A light gripper hangs from its arm coupler on this post. Datum: top seating face, z downward.

- Coupler: recess 39.4 mm wide, 2 mm deep. Its 3 mm index pin at x = −15 reaches z = 3.5 and sets the only way round.
- Stud on top: 9.96 mm pilot, 2 mm long; M5 screw reaching z = 10.5; 2.5 mm pin at y = 7.5, reaching z = 2.4.
- Bracket below: top face at z = 50, with a 10 mm bore through 8.5 mm. Under it the air block has a slot 10.02 mm wide and 4 mm deep, which the stem also centres, along x only.
- Bracket fixings: two M4 screws reaching 5.8 mm up, 15 mm from the axis at 135° and 315°; a 3 mm dowel, 3.5 mm proud, equally far out at 45°.
- Keys pass down beside the lower end: stay within 21 mm of the axis there.
- Knock: 10 N sideways at z = 118.
- Light; 800 a year.

A 10 N knock makes 1150 N mm at the top of the shaft. The shaft is 14 mm thick, less the M5 hole, and the stress is 4.3 MPa. Aluminium 6061-T6 is therefore plenty, and the shaft keeps 4.5 mm of wall round the thread. Radii of 5 mm lead into both ends.

The head is 39 mm across and 3 mm thick, so 1 mm shows below the recess. The foot is 40 mm across with four flats at 36 mm, inside the keys' path, and 6 mm thick for the M4 threads.

Below the foot a 9.96 mm pilot runs 12 mm: through the 8.5 mm bracket and 3.5 mm into the block, so one diameter centres the bracket, and the block along x. The index pin and the dowel enter radial slots, 3.06 × 3.5 mm. They fix the angle and leave the centring to the stud and the pilot. All diameters are turned in one chucking; flats, slots and holes follow on the mill.

The model, in CadQuery:

```python
"""Stem. The origin is the middle of the foot's underside, z upward: the brief's z is 50 less this one."""

import math
import cadquery as cq

EDGE, REAM_LEAD, TAP_LEAD = 0.4, 0.3, 0.2  # broken edges and lead-ins
FIT = 0.04  # play of a pilot, off the shaft
TAP_DRILL = {2: 1.6, 3: 2.5, 4: 3.3, 5: 4.2, 8: 7}
INDEX_X = -15
PILOT_D = 10
PILOT_DEPTH = 2.5
STUD_SCREW = (5, 16)
STUD_PIN_HOLE = 2.6
STUD_PIN_Y = 7.5
STUD_PIN_DEPTH = 3
STEM_L, STEM_D, STEM_FILLET = 50, 14, 5
STEM_HEAD_D, STEM_HEAD_H = 39, 3
FOOT_D, FOOT_AF, FOOT_H = 40, 36, 6
STEM_TAP, STEM_DRILL = 13.5, 16  # depths from the head
PIN_SLOT_W, PIN_SLOT_L = 3.06, 3.5  # radial slots for the 3 mm index pin and dowel, so that pin and pilot don't fight
FOOT_PILOT_H = 12  # it runs through the bracket and centres the air block along x
FOOT_SCREW, FOOT_BOLT_R, FOOT_BOLT_ANGLE = (4, 10), 15, 135
FOOT_DOWEL_DEPTH = 4.2


def polar(radius, angle):
    return radius * math.cos(math.radians(angle)), radius * math.sin(math.radians(angle))


FOOT_HOLES = [polar(FOOT_BOLT_R, FOOT_BOLT_ANGLE + turn) for turn in (0, 180)]
FOOT_DOWEL_ANGLE = FOOT_BOLT_ANGLE - 90
FOOT_DOWEL = polar(FOOT_BOLT_R, FOOT_DOWEL_ANGLE)


def point_length(d, angle=140):
    """Length of a drill's point."""
    return d / 2 / math.tan(math.radians(angle / 2))


def hole_tool(*steps, lead=EDGE, point=False):
    """A hole down from z = 0 in steps of (diameter, depth), with its lead-in and the drill's point."""
    first, (last, depth) = steps[0][0] / 2, steps[-1]
    outline, top = [(0, 0), (first + lead, 0)], lead
    for d, end in steps:
        outline += [(d / 2, -top), (d / 2, -end)]
        top = end
    outline.append((0, -depth - point * point_length(last)))
    return cq.Workplane("XZ").polyline(outline).close().revolve(360, (0, 0, 0), (0, 1, 0))


def pin_slot(body, at, angle, depth):
    """Cut a slot from the point at, up or down by the sign of depth, and chamfer its mouth."""
    x, y, z = at
    reach = PIN_SLOT_L / 2
    mouth = cq.selectors.BoxSelector((x - reach, y - reach, z - 0.1), (x + reach, y + reach, z + 0.1))
    slot = cq.Workplane("XY", origin=at).slot2D(PIN_SLOT_L, PIN_SLOT_W, angle).extrude(depth)
    return body.cut(slot).edges(mouth).chamfer(REAM_LEAD)


stem = (
    cq.Workplane("XY")
    .rect(FOOT_AF, FOOT_AF)
    .extrude(FOOT_H)
    .intersect(cq.Workplane("XY").circle(FOOT_D / 2).extrude(FOOT_H))
    .faces(">Z")
    .workplane()
    .circle(STEM_D / 2)
    .extrude(STEM_L - STEM_HEAD_H - FOOT_H)
    .faces(">Z")
    .workplane()
    .circle(STEM_HEAD_D / 2)
    .extrude(STEM_HEAD_H)
    .faces("<Z")
    .workplane()
    .circle((PILOT_D - FIT) / 2)
    .extrude(FOOT_PILOT_H)
)
stem = stem.edges("%CIRCLE").edges(cq.selectors.RadiusNthSelector(1)).fillet(STEM_FILLET)
stem = stem.edges("<Z or >Z").chamfer(EDGE)

stud_hole = hole_tool(
    (PILOT_D, PILOT_DEPTH), (STUD_SCREW[0], STEM_TAP), (TAP_DRILL[STUD_SCREW[0]], STEM_DRILL), point=True
)
stud_pin_hole = hole_tool((STUD_PIN_HOLE, STUD_PIN_DEPTH), lead=TAP_LEAD, point=True)
stem = stem.cut(stud_hole.translate((0, 0, STEM_L)))
stem = stem.cut(stud_pin_hole.translate((0, STUD_PIN_Y, STEM_L)))
stem = pin_slot(stem, (INDEX_X, 0, STEM_L), 0, -STEM_HEAD_H)

foot_hole = hole_tool((FOOT_SCREW[0], FOOT_H), lead=TAP_LEAD).rotate((0, 0, 0), (1, 0, 0), 180)
for x, y in FOOT_HOLES:
    stem = stem.cut(foot_hole.translate((x, y, 0)))
stem = pin_slot(stem, (*FOOT_DOWEL, 0), FOOT_DOWEL_ANGLE, FOOT_DOWEL_DEPTH)

result = stem
```
